The evaporator of a cabinet cooler needs an end support on its right that carries half of about 2 kg of coil and keeps air from passing round the end of the fins, which are 300 mm high and lie 26 to 69.5 mm in front of the duct's back wall. From that wall, a plane 1.4 mm beyond the last fin and the coil's mid-height, twelve 7.94 mm tubes lie 37 mm out, the lowest 131.25 mm down, and twelve more 58.65 mm out, the lowest 143.75 mm down, all at 25 mm pitch and expanded to 8.23 mm after threading; the wall has M4 studs 13 mm to the right at ±162 mm, and 4.2 mm screw points stick out of it 11.5 mm to the right at ±131 mm. A cover plate over the fins has 3.2 mm pilot holes 20 and 60 mm out, 162 mm up; condensate wets everything, and 2,000 are needed a year.

Expanded tubes hold the coil together, so the sheet must give each one a firm seat. I punch it from 1.21 mm galvanised steel and draw a collar at each of the 24 holes, then bend one foot. A plain hole would bear on 1.21 mm of edge; the collar adds 1.5 mm.

The holes are 8.15 mm. That leaves 0.21 mm for threading the tubes, and 0.08 mm of interference once they are expanded to 8.23 mm. The collars point away from the fins, so the fins can lie close to the sheet.

The web is 84 mm deep and starts at the duct's back wall, so it closes the end of the coil and of the space behind it. At 340 mm high it stands 20 mm past the fins at top and bottom, which makes room for the stud holes and for two 5 mm holes for the cover plate's screws.

The foot is 22 mm wide. Two 6 mm holes in it clear the screw points, which would otherwise hold it off the wall.

CAD program (build123d, mm):

```python
"""Evaporator right sheet."""

from build123d import *

SHEET = 1.21
HEAVY = 1.52
BEND_R = 1.5
WIDE_HOLE = 5
COVER_HOLE = 6
OUTLET_SCREW_ZS = (-131, 131)
FAN_PLATE_SCREW_X = 178
TUBE_PITCH = 25
TUBE_ROW = 21.65
TUBES = 12
FIN_PITCH = 2
FINS = 88
PACK_L = FINS * FIN_PITCH
COIL_HALF = PACK_L + 0.5
TUBE_HOLE = 8.15
TUBE_SHEET_H, TUBE_COLLAR, EAR_Z = 340, 1.5, 162
EVAPORATOR = dict(at=Vector(-10, -HEAVY, 590), rows=2, first=37, web=84, foot=22, ear=13, closed=(1,), casing=(-20, -60))
TIE_BAR = 4
CUT = Mode.SUBTRACT


def front(depth):
    """The upright plane so far before y = 0: x right, y up, z forward."""
    return Plane.XZ.offset(depth)


def folded(plane, points, t, radius=BEND_R):
    """Section of a bent sheet. The points run along one face, with the metal on their left."""
    points = [Vector(p) for p in points]
    ways = [(b - a).normalized() for a, b in zip(points, points[1:])]
    lefts = [Vector(-w.Y, w.X) for w in ways]
    with BuildSketch(plane) as section:
        with BuildLine():
            for face in (0, t):
                here = points[0] + lefts[0] * face
                for corner, a, b in zip(points[1:], lefts, lefts[1:]):
                    to_centre = radius + t if a.cross(b).Z > 0 else -radius
                    centre, r = corner + (a + b) * (to_centre / (1 + a.dot(b))), face - to_centre
                    Line(here, centre + a * r)
                    here = centre + b * r
                    ThreePointArc(centre + a * r, centre + (a + b).normalized() * r, here)
                Line(here, points[-1] + lefts[-1] * face)
            for k in (0, -1):
                Line(points[k], points[k] + lefts[k] * t)
        make_face()
    return section.sketch


def circles(plane, points, d):
    with BuildSketch(plane) as sketch:
        with Locations(*points):
            Circle(d / 2)
    return sketch.sketch


def tube_at(coil, row, k):
    """y and z of a tube in its coil. Row 0 is the rear one, tube 0 the lowest."""
    return -coil["first"] - row * TUBE_ROW, (k - (TUBES - 1) / 2 + (-1) ** row / 4) * TUBE_PITCH


def casing_holes(coil):
    return [(y, side * EAR_Z) for side in coil["closed"] for y in coil["casing"]]


def make_tube_sheet(coil, left, ties=()):
    """x = 0 on the face toward the fins, y = 0 under the foot. Each tube lies in a drawn collar."""
    tubes = [tube_at(coil, row, k) for row in range(coil["rows"]) for k in range(TUBES)]
    with BuildPart() as sheet:
        extrude(folded(Plane.XY, [(coil["foot"], 0), (0, 0), (0, -coil["web"])], SHEET), TUBE_SHEET_H / 2, both=True)
        extrude(circles(Plane.YZ, tubes, TUBE_HOLE + SHEET), SHEET + TUBE_COLLAR)
        extrude(circles(Plane.YZ, tubes, TUBE_HOLE), SHEET + TUBE_COLLAR, mode=CUT)
        extrude(circles(front(0), [(coil["ear"], -EAR_Z), (coil["ear"], EAR_Z)], WIDE_HOLE), SHEET, mode=CUT)
        extrude(circles(Plane.YZ, casing_holes(coil), WIDE_HOLE), SHEET, mode=CUT)
        for z in ties:
            extrude(circles(Plane.YZ, [(TIE_BAR + WIDE_HOLE / 2 - coil["web"], z)], WIDE_HOLE), SHEET, mode=CUT)
        if left:
            mirror(about=Plane.YZ, mode=Mode.REPLACE)
    return sheet.part


with BuildPart() as sheet:
    add(make_tube_sheet(EVAPORATOR, left=False))
    points = [(FAN_PLATE_SCREW_X - EVAPORATOR["at"].X - COIL_HALF, z) for z in OUTLET_SCREW_ZS]
    extrude(circles(front(0), points, COVER_HOLE), SHEET, mode=CUT)  # room for the screw points that stick out of the wall

result = sheet.part
```
